Between the two end castings of a 108 mm square servo motor, a 137 mm long body must centre the steel stator stack, carry its torque of 8.1 Nm and shed its heat, with the stack running up to 140 °C. From the front face, the stack lies from 7 to 97 mm, is 93.09 mm across, goes in from the front, and has a 3 mm wide key in one corner direction that reaches 47.6 mm from the axis; each end takes a 95.92 mm spigot 6 mm long with an O-ring, and four M5 screws on a 105 mm circle, at 26.5° and every 90°, that reach 11 mm in. The castings have flat sides 59 mm wide between hollow corners, coolant splashes the outside, and 1,500 bodies are needed a year.

One section serves the whole length, so an extrusion in 6063-T6, sawn and bored, gives straight fins without draft. Seven grooves on each side are 3.6 mm wide, and their floors follow the bore, leaving at least 3 mm of wall over the stack.

The 93 mm bore grips the stack by 0.09 mm and ends in a 92 mm step at 97 mm, which stops it. Aluminium outgrows steel, and the grip is gone after 0.09/(93 x 11.5e-6) = 84 K, so a broached keyway takes the torque when hot. It reaches 47.8 mm from the axis, just inside the 48 mm radius of the joint bores, and so doesn't cut the O-ring seats.

The M5 threads are 13 mm deep and sit in the solid metal between the grooves and the hollow corners.

CAD program (CadQuery, mm):

```python
"""Stator housing."""

from math import cos, radians, sin, sqrt, tan
import cadquery as cq

frame = 108
flange = 110
front_length = 50
housing_length = 137
band = 59
hollow_r, hollow_draft = 24.5, 3
groove_count, groove_pitch, groove_width, groove_depth = 7, 5.3, 3.6, 4
profile_r = 0.4
cast_edge_r = 1
lead_in = 0.5
sides = (0, 90, 180, 270)
pitch = {3: 0.5, 4: 0.7, 5: 0.8, 6: 1}
drill_point = 140
joint_bore, bore_lead, bore_lead_length = 96, 0.5, 1.2  # takes a spigot at each end of the housing
housing_bore, step_bore = 93, 92  # the stack lies between the step and the front spigot
joint_depth = 6.5
body_screw_circle, body_screw_angle = 105, 26.5
body_thread, body_drill = 13, 16
stack_x, lamination_thickness, lamination_count = 57, 0.5, 180
stack_length = lamination_count * lamination_thickness
stator_key = 3
stator_key_angle = 315
stator_keyway_width, stator_keyway_r = stator_key + 0.03, 47.8
stack_end_x = stack_x + stack_length


def polar(r, angle):
    return r * cos(radians(angle)), r * sin(radians(angle))


def on_circle(d, angles):
    return [polar(d / 2, a) for a in angles]


def slope(angle):
    return tan(radians(angle))


body_screws = on_circle(body_screw_circle, [body_screw_angle + a for a in sides])
groove_offsets = [(k - groove_count // 2) * groove_pitch for k in range(groove_count)]


def turned(corners):
    """A round piece, from corners (diameter, z)."""
    return (
        cq.Workplane("XZ")
        .polyline([(d / 2, z) for d, z in corners])
        .close()
        .revolve(360, (0, 0), (0, 1))
    )


def to_axis(corners):
    """The same corners, closed along the axis."""
    return [(0, corners[0][1]), *corners, (0, corners[-1][1])]


def tapped_hole(d, thread, drilled):
    """A blind tapped hole that goes down from the origin."""
    core = d - pitch[d]
    return turned([(0, 0), (d, 0), (d, -thread), (core, -thread), (core, -drilled),
                   (0, -drilled - core / 2 / slope(drill_point / 2))])


def hollow(across, flat, radius):
    """The hollow in one corner of a body that is so wide across, between flat bands of that width."""
    edge, half, out = flat / 2, across / 2, flange / 2 + 5
    corner = (edge + half * slope(hollow_draft)) / (1 + slope(hollow_draft))
    mouth = edge - (out - half) * slope(hollow_draft)
    return (
        cq.Workplane("XY")
        .polyline([(corner, corner), (out, mouth), (out, out), (mouth, out)])
        .close()
        .extrude(housing_length)
        .edges("|Z")
        .edges("<(1,1,0)")
        .fillet(radius)
    )


def housing_body():
    """The extruded body without its bore. The floors of the grooves follow the bore, for an even wall."""
    groove = (
        cq.Workplane("XY")
        .box(3 * groove_depth, groove_width, housing_length, centered=(False, True, False))
        .edges("|Z")
        .fillet(cast_edge_r)
    )
    cutter = hollow(frame, band, hollow_r)
    for y in groove_offsets:
        cutter = cutter.union(groove.translate((sqrt((frame / 2 - groove_depth) ** 2 - y ** 2), y, 0)))

    body = cq.Workplane("XY").box(frame, frame, housing_length, centered=(True, True, False))
    for angle in sides:
        body = body.cut(cutter.rotate((0, 0, 0), (0, 0, 1), angle))
    return (
        body.edges("|Z")
        .filter(lambda e: max(abs(e.Center().x), abs(e.Center().y)) > frame / 2 - 0.01)
        .fillet(profile_r)
    )


housing_front_profile = [(joint_bore + 2 * bore_lead, 0), (joint_bore, bore_lead_length), (joint_bore, joint_depth),
                         (housing_bore + 2 * lead_in, joint_depth), (housing_bore, joint_depth + lead_in),
                         (housing_bore, stack_end_x - front_length), (step_bore, stack_end_x - front_length)]
housing_rear_profile = [(joint_bore + 2 * bore_lead, housing_length), (joint_bore, housing_length - bore_lead_length),
                        (joint_bore, housing_length - joint_depth), (step_bore, housing_length - joint_depth)]

keyway = (
    cq.Workplane("XY")
    .box(stator_keyway_r, stator_keyway_width, housing_length, centered=(False, True, False))
    .rotate((0, 0, 0), (0, 0, 1), stator_key_angle)
)

housing = (
    housing_body()
    .cut(turned(to_axis(housing_front_profile + housing_rear_profile[::-1])))
    .cut(keyway)
)

rear_hole = tapped_hole(5, body_thread, body_drill)
front_hole = rear_hole.rotate((0, 0, 0), (1, 0, 0), 180)
for x, y in body_screws:
    housing = housing.cut(front_hole.translate((x, y, 0)))
    housing = housing.cut(rear_hole.translate((x, y, housing_length)))

result = housing
```
